Fingers and steel strings wear on this board, which is glued to the flat face of a guitar neck and carries the frets; sweat and dry winters work on it too. The neck is 42.5 mm wide at the nut, where the 648 mm scale begins, and 52 mm at half the scale, and a pickup stands 170.5 mm from the scale's other end; the strings lie on a 305 mm radius. It holds 22 frets in equal temperament, with tangs 0.6 thick, 1.7 deep and 0.9 over the barbs, and position dots between frets at 3, 5, 7, 9, 12 (two), 15, 17, 19 and 21: 6 mm discs, 2 thick, on top, and 2 mm pins, 3 long, in the bass edge. Yearly need: 500.

Rosewood is hard enough for strings and fingers, and needs only oil, with the glue face left bare. The board is routed to outline and radius, then slotted with a saw.

Its top follows the strings' 305 mm radius, so they clear the frets evenly. It is 6 mm thick at the centre and about 4.7 mm at the edges of the wide end. It stops 171.5 mm from the scale's end, 1 mm clear of the pickup.

Each slot lies at 648 x 2^(-n/12) from the scale's end. At 0.55 mm wide it grips the 0.6 mm tang, and the barbs bite about 0.17 mm into each wall. The slots are 2 mm deep, 0.3 mm more than the tang, and follow the radius, so at least 2.6 mm of wood stays beneath them. They run out at both edges, as a saw needs.

The dot seats are 0.1 mm over size, for glue.

The part in CadQuery (millimetres):

```python
"""Fingerboard."""

from math import sqrt
import cadquery as cq

SCALE, FRETS, RADIUS = 648, 22, 305
NUT_W = 42.5
FRET_12_W = 52
BOARD_T = 6
BOARD_END = 171.5
SLOT_W = 0.55
SLOT_D = 2
DOT_D, DOT_H, DOT_FRETS, OCTAVE_DOT_X = 6, 2, (3, 5, 7, 9, 12, 15, 17, 19, 21), 18
SIDE_DOT_D, SIDE_DOT_H, SIDE_DOT_Z = 2, 3, 2.5
DOT_PLAY = 0.1


def fret_y(n):
    return SCALE * 2 ** (-n / 12)


def half_width(y):
    return (NUT_W + (FRET_12_W - NUT_W) * (SCALE - y) / fret_y(12)) / 2


def sag(x):
    """How far the fingerboard's radius falls at x."""
    return RADIUS - sqrt(RADIUS**2 - x**2)


def dot_places(spread):
    return [(x, (fret_y(n) + fret_y(n - 1)) / 2) for n in DOT_FRETS for x in ((-spread, spread) if n == 12 else (0,))]


def side_dots():
    return [(y + dy, SIDE_DOT_Z, -half_width(y + dy)) for dy, y in dot_places(SIDE_DOT_D)]


def board_outline(start=BOARD_END, end=SCALE):
    return [(-half_width(start), start), (half_width(start), start), (half_width(end), end), (-half_width(end), end)]


half = half_width(0)
crown = (
    cq.Workplane("XZ")
    .moveTo(-half, BOARD_T - sag(half))
    .threePointArc((0, BOARD_T), (half, BOARD_T - sag(half)))
    .lineTo(half, 0)
    .lineTo(-half, 0)
    .close()
    .extrude(-SCALE)
)
board = cq.Workplane("XY").polyline(board_outline()).close().extrude(BOARD_T + 1).intersect(crown)

for n in range(1, FRETS + 1):
    slot = (
        cq.Workplane("XZ", origin=(0, fret_y(n), BOARD_T - RADIUS))
        .circle(RADIUS + 1)
        .circle(RADIUS - SLOT_D)
        .extrude(SLOT_W / 2, both=True)
    )
    board = board.cut(slot)

# the dot cutters are centred on the board's surface, so half their length goes in
dots = (
    cq.Workplane("XY")
    .pushPoints([(x, y, BOARD_T - sag(x)) for x, y in dot_places(OCTAVE_DOT_X)])
    .cylinder(2 * DOT_H, (DOT_D + DOT_PLAY) / 2)
)
side_holes = (
    cq.Workplane("YZ")
    .pushPoints(side_dots())
    .cylinder(2 * SIDE_DOT_H, (SIDE_DOT_D + DOT_PLAY) / 2)
)

result = board.cut(dots).cut(side_holes)
```
